A flat bar at the back of a vehicle swings on a central pin and balances the pull of two links, one at each end; a pair of these parts stiffens it. The bar is 450 HB wear steel, 44 mm wide and 7.94 thick, with a 20.4 mm hole for the pin, whose end stays below the top face. Each part stands on that face, 12 mm from the bar's centre line. Ball joints at ±290 from the pin occupy a radius of 22, and each pulls across the bar, 28 above its top face, with 2.7 kN. Cross webs join the pair at ±55 and ±160. Stones and weather reach it. The yearly need is 120.

The pull bends the bar most at its pin: 2.7 kN × 290 mm = 783 N m. There the hole has taken the middle out of the section, and the bar alone would see about 340 MPa. Two upright ribs of 4.76 mm plate, 22 high, raise the section's inertia from 51,000 to 81,000 mm⁴ and bring that down to about 210, if the welds make them act as one.

The moment fades steadily towards the joints, so the rib does too. It is 22 high over the middle 40 mm, then tapers to 5 at its ends. At 500 mm long it stops 18 mm short of the ball joints, where only a seventh of the moment is left.

It is laser cut from the same 450 HB steel as the bar, so one preheated welding procedure suits both, and coated after welding. Being symmetrical, it fits either side.

The model, in build123d:

```python
"""Bar rib."""

from functools import cache
from build123d import *

RIB_SHEET = 4.76
RIB_L = 500
RIB_FLAT = 40
RIB_H = 22
RIB_END_H = 5


def mirrored(half):
    """Half a profile, continued through its mirror image."""
    return [*half, *((-x, y) for x, y in reversed(half))]


@cache
def make_bar_rib():
    with BuildPart() as rib:
        with BuildSketch():
            Polygon(*mirrored([(RIB_L / 2, 0), (RIB_L / 2, RIB_END_H), (RIB_FLAT / 2, RIB_H)]), align=None)
        extrude(amount=RIB_SHEET)
    return rib.part


result = make_bar_rib()
```
